This is the front of a drone's camera head. It holds four imagers in line and keeps rain off them. From the middle of the face (right, up), seen from the front:

- wide camera at (-17, 15), barrel 11, glass 13.8 in diameter;
- zoom camera at (15.5, 14.5), barrel 18, glass 20.8;
- thermal imager at (-15.5, -12.5), barrel 18, glass 20.8;
- rangefinder at (15.5, -14.5), barrel 10, glass 29.8 x 19.8.

All glasses are 1 thick. The barrels stand 4.8 forward from the imagers' bodies, which bear on the back of the face. The case behind is 66 wide and 59 high with corners of radius 7. Its four M2.5 screws come from the rear at (±26.5, ±23.5) and reach 3 into the face.

The tilt motor is small, so every gram counts. 150 heads a year.

The four lines of sight must agree, so one milled 6061 plate locates all the barrels. Each bore is only 0.1 larger than its barrel.

The plate is 8 thick. That holds the 4.8 of barrel, a gap of 0.4 and the glass, which sits below the surface, safe from knocks. The three round glasses rest on ledges 2.8 deep, behind wider recesses of 1.2. The rangefinder's glass fills its own recess of 1.2. All are bonded in, which seals them against rain.

Solid, the plate would be heavy for the tilt motor. I pocket it from behind to leave 3 in front (1.8 where a recess lies over the pocket), a rim of 2.5 and a boss round each lens. The corners outside the lenses stay solid and take the M2.5 threads, which are blind, so no screw shows in front and no water follows it. The outline matches the case, with a bevel of 1 round the front. Metal on bare metal, the seam between the two would let rain creep in to the imagers, so a bead of neutral-cure silicone, 1 thick, goes all round the outer half of the rim before the screws are tightened. It adds 0.2 g, and has to be cut and laid afresh whenever the head is opened.

The part in FreeCAD (millimetres):

```python
"""Head face. Seen from the front, X points right and Z up. The origin is the middle of the whole camera head, 27.5 behind the front of the face."""

import math

import FreeCAD as App
import Part
from FreeCAD import Vector

SIDES = (1, -1)
RIGHT = Vector(1, 0, 0)
FORE = Vector(0, -1, 0)
AFT = Vector(0, 1, 0)
PITCH = {2: 0.4, 2.5: 0.45, 3: 0.5, 4: 0.7, 5: 0.8, 8: 1.25}
TAP_DRILL = {2: 1.6, 2.5: 2.05, 3: 2.5, 4: 3.3, 5: 4.2, 8: 6.8}
LEAD_IN = 0.5

HEAD = (66, 55, 59)
HEAD_R = 7
FACE_T = 8
HEAD_SCREW_XZ = [(s * 26.5, t * 23.5) for t in SIDES for s in SIDES]
WIDE = dict(at=(-17, 15), window=(21, 21, 10.5), barrel=11)
ZOOM = dict(at=(15.5, 14.5), window=(26, 23, 4), barrel=18)  # its window is round on the inner side
THERMAL = dict(at=(-15.5, -12.5), window=(26, 26, 13), barrel=18)
RANGER = dict(at=(15.5, -14.5), window=(30, 20, 3), barrel=10)
RECESS = 1.2
GLASS_SEAT = 2.8
GLASS_RIM = 3
WINDOW_BEVEL = 0.5
SURROUND, SURROUND_AT, SURROUND_DEPTH = (32.5, 26.5, 5), (-1.75, 0), 0.4  # a shallow step round the zoom's window
FACE_PLATE, FACE_RIM = 3, 2.5  # the face is pocketed from behind between the lenses


def drill(place, way, d, depth):
    """A bore from a place on a face, going in along way."""
    return Part.makeCylinder(d / 2, depth, place, way)


def tap(place, way, m, depth):
    """A blind thread, with the tap drill three pitches deeper."""
    return [drill(place, way, m, depth), drill(place, way, TAP_DRILL[m], depth + 3 * PITCH[m])]


def lead_in(place, way, d, size=LEAD_IN):
    """A bevel at the mouth of a bore."""
    return Part.makeCone(d / 2 + size, d / 2, size, place, way)


def rounded(at, y, w, h, r, left_r=None):
    """A rectangle in the cross section at y, its left corners rounded by left_r if given."""
    left_r = left_r or r
    arcs = []
    for sx, sz, radius, start in ((1, -1, r, -90), (1, 1, r, 0), (-1, 1, left_r, 90), (-1, -1, left_r, 180)):
        x = at[0] + sx * (w / 2 - radius)
        z = at[1] + sz * (h / 2 - radius)
        angles = [math.radians(start + turn) for turn in (0, 45, 90)]
        arcs.append([Vector(x + radius * math.cos(a), y, z + radius * math.sin(a)) for a in angles])
    edges = []
    for i, arc in enumerate(arcs):
        edges.append(Part.Arc(*arc).toShape())
        edges.append(Part.LineSegment(arc[2], arcs[(i + 1) % 4][0]).toShape())
    return Part.Face(Part.Wire(edges))


HEAD_SEAM = FACE_T - HEAD[1] / 2  # the rim meets the case here, on a bead of silicone
FRONT = -HEAD[1] / 2
FACE_BEVEL = 1
FACE_THREAD = 3.8
LENS_PLAY = 0.1
CUTTER_R = 2.2


def round_ended(at, y, w, h, r):
    return rounded(at, y, w, h, r, h / 2 - 0.5)


def window_recess(port):
    w, h, r = port["window"]
    x, z = port["at"]
    if w == 2 * r:
        return drill(Vector(x, FRONT, z), AFT, w, RECESS)
    shape = round_ended if port is ZOOM else rounded
    return shape(port["at"], FRONT + RECESS, w, h, r).extrude(FORE * RECESS)


PORTS = (WIDE, ZOOM, THERMAL, RANGER)


def face_pocket():
    """All but the rim, a boss round each lens and the corner behind it, as far as a cutter of 4 reaches."""
    # where the middle of the cutter can go, drawn in XY
    w = HEAD[0] - 2 * (FACE_RIM + CUTTER_R)
    h = HEAD[2] - 2 * (FACE_RIM + CUTTER_R)
    reach = Part.makePlane(w, h, Vector(-w / 2, -h / 2, 0))
    for port in PORTS:
        u, v = port["at"]
        boss = Part.Face(Part.Wire(Part.makeCircle(port["barrel"] / 2 + FACE_RIM + CUTTER_R, Vector(u, v, 0))))
        if u < 0:
            boss.rotate(Vector(u, v, 0), Vector(0, 0, 1), 180)  # keeps the circle's seam in the corner
        left = u - CUTTER_R if u > 0 else u + CUTTER_R - HEAD[0]
        low = v - CUTTER_R if v > 0 else v + CUTTER_R - HEAD[2]
        corner = Part.makePlane(HEAD[0], HEAD[2], Vector(left, low, 0))
        reach = reach.cut(boss).cut(corner)
    pocket = reach.Faces[0].makeOffset2D(CUTTER_R).extrude(Vector(0, 0, FACE_T - FACE_PLATE))
    pocket.rotate(Vector(0, 0, 0), RIGHT, 90)
    pocket.translate(Vector(0, HEAD_SEAM, 0))
    return pocket


face = rounded((0, 0), HEAD_SEAM, HEAD[0], HEAD[2], HEAD_R).extrude(FORE * FACE_T)
face = face.makeChamfer(FACE_BEVEL, [e for e in face.Edges if e.CenterOfMass.y < FRONT + 0.01])

surround_at = (ZOOM["at"][0] + SURROUND_AT[0], ZOOM["at"][1] + SURROUND_AT[1])
cuts = [
    round_ended(surround_at, FRONT + SURROUND_DEPTH, *SURROUND).extrude(FORE * SURROUND_DEPTH),
    face_pocket(),
]
for port in PORTS:
    x, z = port["at"]
    front, back = Vector(x, FRONT, z), Vector(x, HEAD_SEAM, z)
    cuts.append(window_recess(port))
    if port in (WIDE, THERMAL):
        cuts.append(lead_in(front, AFT, port["window"][0], WINDOW_BEVEL))
    if port is not RANGER:
        cuts.append(drill(front, AFT, port["barrel"] + GLASS_RIM, GLASS_SEAT))
    cuts.append(drill(front, AFT, port["barrel"] + LENS_PLAY, FACE_T))
    cuts.append(lead_in(back, FORE, port["barrel"] + LENS_PLAY))
for x, z in HEAD_SCREW_XZ:
    cuts += tap(Vector(x, HEAD_SEAM, z), FORE, 2.5, FACE_THREAD)

for tool in cuts:
    face = face.cut(tool)

result = face.removeSplitter()
Part.show(result)
```
